A technician's thumb pushes this piece sideways with up to 20 N to free a power supply from its bay, often with warm exhaust air around it. It sits on the end of a hardened steel tongue, 0.9 mm thick and 12 wide over its last 14.4 mm, with two barbs on each edge; behind that the steel widens to 15. Measured from the tongue's middle plane, a cord's plug may stand 2.0 mm away on the far side and the bay's edge 7.5 mm away on the thumb's side; the piece must go on by hand pressure after the steel is in place, stay on for good, and 200,000 are needed a year.

The plug's side allows 2.0 mm from the tongue's middle, so the body is 3.8 thick and takes 1.9 of it. Flame-retardant PC-ABS, injection moulded, gives the thumb a face of 18.7 x 17.5 mm without sharp steel. Small dimples give grip, and a curved rib at the inner end keeps the thumb off the bare leaf.

The slot is 1.4 wide, but four small ribs narrow it to 0.8, so they squeeze the 0.9 steel by 0.1 without asking for a close fit over the whole width. Across the tongue it is 11.9, and there the barbs bite. The slot is 14.9 deep and formed by a thin blade in the mould, so a 5 x 5 mm opening on the plug's side lets a pad of the core steady the blade.

The model, in CadQuery:

```python
"""Thumb tab, in the power supply's coordinates.

The tongue's middle plane is x = TAB_X, with the thumb on the +x side and the plug on the -x side.
The tongue ends at y = TONGUE_Y, and the tab is pushed on toward +y.
"""

import cadquery as cq

LENGTH = 190.5
MID_Z = 18.5  # middle of the tongue's width
DRAFT = 1
LEAF_T = 0.9
TONGUE_W = 12
TONGUE_Y = -27
TAB_X, TAB_T, TAB_H, TAB_Y = 78.9, 3.8, 17.5, (-31.3, -12.6)  # passes a cord's plug 21 thick
DIMPLE, DIMPLE_PITCH = 0.9, 2
TAB_SLOT = 1.4
TAB_GRIP = 0.1


def tab_slot():
    """Thicker than the tongue, which lies between four ribs, but narrower, so that the barbs bite."""
    plane = cq.Workplane("XZ", origin=(TAB_X, TONGUE_Y - 0.5, MID_Z))
    ribs = (
        plane.rarray(TAB_SLOT, 8, 2, 2)
        .circle((TAB_SLOT - LEAF_T + TAB_GRIP) / 2)
        .extrude(-LENGTH)
    )
    return plane.rect(TAB_SLOT, TONGUE_W - TAB_GRIP).extrude(-LENGTH).cut(ribs)


face, length = TAB_X + TAB_T / 2, TAB_Y[1] - TAB_Y[0]
outline = cq.Sketch().rect(length, TAB_H).vertices().fillet(1.2)
tab = (
    cq.Workplane("YZ", origin=(TAB_X, sum(TAB_Y) / 2, MID_Z))
    .placeSketch(outline)
    .extrude(TAB_T / 2, both=True, taper=DRAFT)
    .faces("<X or >X")
    .edges()
    .fillet(0.7)
)

# rib that keeps the thumb off the steel
rib = (
    cq.Workplane("XZ", origin=(0, TAB_Y[1] - 0.1, 0))
    .moveTo(face - 0.8, MID_Z - TAB_H / 2 + 0.7)
    .threePointArc((face + 2.4, MID_Z), (face - 0.8, MID_Z + TAB_H / 2 - 0.7))
    .close()
    .extrude(1.4)
)
tab = tab.union(rib)

for count in (7, 6):  # staggered rows of dimples
    dimples = (
        cq.Workplane("YZ", origin=(face, sum(TAB_Y) / 2 - 1, MID_Z))
        .rarray(DIMPLE_PITCH, DIMPLE_PITCH, count, count)
        .circle(DIMPLE / 2)
        .extrude(-0.25)
    )
    tab = tab.cut(dimples)

window = cq.Workplane(origin=(0, TAB_Y[1] - 7, MID_Z - 2.5)).box(TAB_X, 5, 5, centered=False)
result = tab.cut(tab_slot()).cut(window)
```
